We need 2,000 a year of the housing that carries the knee bearings of a leg exerciser in a 5 mm aluminium side plate with a 42 mm hole. Taking the plate's outboard face as zero, two ball bearings 17 x 30 x 7 lie from 11 to 4 mm inboard and from 2.8 mm inboard to 4.2 mm outboard, and a sprocket's solid web, 82 mm across, turns 5.1 mm outboard; 550 N of chain pull acts 6.5 mm outboard, and up to 250 N from the thigh 26 mm outboard. On the inboard end, 11 mm in, an angle sensor is held by two M3 screws opposite each other at 18 mm radius, and a cover by a third M3 at the same radius, 60° from one of them.

The plate is too thin to hold two bearings, so the boss passes through it. A 42 mm register locates it and a 64 mm flange, 4 mm thick, sits on the outboard face. The sprocket turns only 1.1 mm beyond that flange, so its three M4 screws are countersunk.

Both loads act outside the bearings, which raises them: (550 x 14 + 250 x 33.5) / 8.2 = 2.0 kN on the outer one. That is within the bearing's static rating of about 2.5 kN, and over a seat of 30 x 6.4 mm, which is what the chamfered mouth leaves of the bearing's 7 mm, it is only 10 MPa, so 6061 carries it without a steel sleeve.

Seat and register are turned in one chucking, so the bearings run true to the plate. The bore is a sliding H7 fit: the inner rings are pressed on their shaft, and the outer ones slip in with retaining compound. A circlip groove, 31.4 mm across, lies between the two rings and fixes them endways. The wall round the bore is 6 mm, just enough for the three M3 threads, 6.5 mm deep, in the inboard end.

The model, in CadQuery:

```python
"""Bearing boss."""

import math
import cadquery as cq

TIGHT = 0.02  # the bearing seat is this much over size


def polar(r, angle, about=(0, 0)):
    return about[0] + r * math.cos(math.radians(angle)), about[1] + r * math.sin(math.radians(angle))


def turned(point, angle, about=(0, 0)):
    return polar(point[1], angle + 90, polar(point[0], angle, about))


KNEE_BEARING = (17, 30, 7)
SEAT_LEAD = 0.4  # chamfer at a bearing's seat
BOSS_Y, BOSS_D, BOSS_FLANGE_D, BOSS_FLANGE_T = 143, 42, 64, 4
BOSS_TURN, BOSS_BOLT_R, BOSS_SCREW_R = 120, 26, 18
BORE_CLIP_T, BORE_CLIP_GROOVE = 1.2, 31.4  # DIN 472
PART_Y = 154
THREAD_PITCH = {3: 0.5, 4: 0.7, 5: 0.8, 6: 1, 8: 1.25}
CLEARANCE = {3: 3.4, 4: 4.5, 5: 5.5}


def tapped(body, plane, points, size, depth):
    """A blind thread, drilled three pitches deeper."""
    pitch = THREAD_PITCH[size]
    return (
        body.copyWorkplane(plane)
        .pushPoints(points).circle(size / 2).cutBlind(depth)
        .copyWorkplane(plane)
        .pushPoints(points).circle((size - pitch) / 2).cutBlind(depth + 3 * pitch)
    )


def countersunk(body, plane, points, size, sink=0):
    """The seat of an ISO 10642 screw, whose head lies sink below the face."""
    return body.copyWorkplane(plane).pushPoints(points).cskHole(CLEARANCE[size], 2 * (1.12 * size + sink), 90)


BOSS_BOLTS = [polar(BOSS_BOLT_R, 60 + 120 * k) for k in range(3)]
BOSS_L = PART_Y - BOSS_Y
BOSS_GROOVE_Z = BOSS_Y + KNEE_BEARING[2] - 0.05 - PART_Y
BOSS_OUTSIDE = [(BOSS_D / 2 - 0.5, -BOSS_L), (BOSS_D / 2 - 0.015, 0.5 - BOSS_L), (BOSS_D / 2 - 0.015, 0), (BOSS_FLANGE_D / 2, 0), (BOSS_FLANGE_D / 2, BOSS_FLANGE_T)]
BOSS_SEAT_R = (KNEE_BEARING[1] + TIGHT) / 2  # H7: the outer rings slide in, and only the inner ones are pressed
BOSS_INSIDE = [(BOSS_SEAT_R + SEAT_LEAD, BOSS_FLANGE_T), (BOSS_SEAT_R, BOSS_FLANGE_T - SEAT_LEAD), (BOSS_SEAT_R, SEAT_LEAD - BOSS_L), (BOSS_SEAT_R + SEAT_LEAD, -BOSS_L)]
SENSOR_SCREWS = [(s * BOSS_SCREW_R, 0) for s in (-1, 1)]
BOSS_THREADS, BOSS_THREAD = [(BOSS_SCREW_R, 0), *[turned(at, -BOSS_TURN) for at in SENSOR_SCREWS]], 6.5

boss = (
    cq.Workplane("XZ")
    .polyline([*BOSS_OUTSIDE, *BOSS_INSIDE]).close()
    .revolve(360, (0, 0), (0, 1))
)

# A circlip groove, upward from BOSS_GROOVE_Z
boss = boss.cut(
    cq.Workplane("XY", origin=(0, 0, BOSS_GROOVE_Z))
    .circle(BORE_CLIP_GROOVE / 2)
    .extrude(BORE_CLIP_T + 0.1)
)

boss = countersunk(boss, cq.Workplane("XY", origin=(0, 0, BOSS_FLANGE_T)), BOSS_BOLTS, 4)
boss = tapped(boss, cq.Workplane("XY", origin=(0, 0, -BOSS_L)), BOSS_THREADS, 3, BOSS_THREAD)

result = boss
```
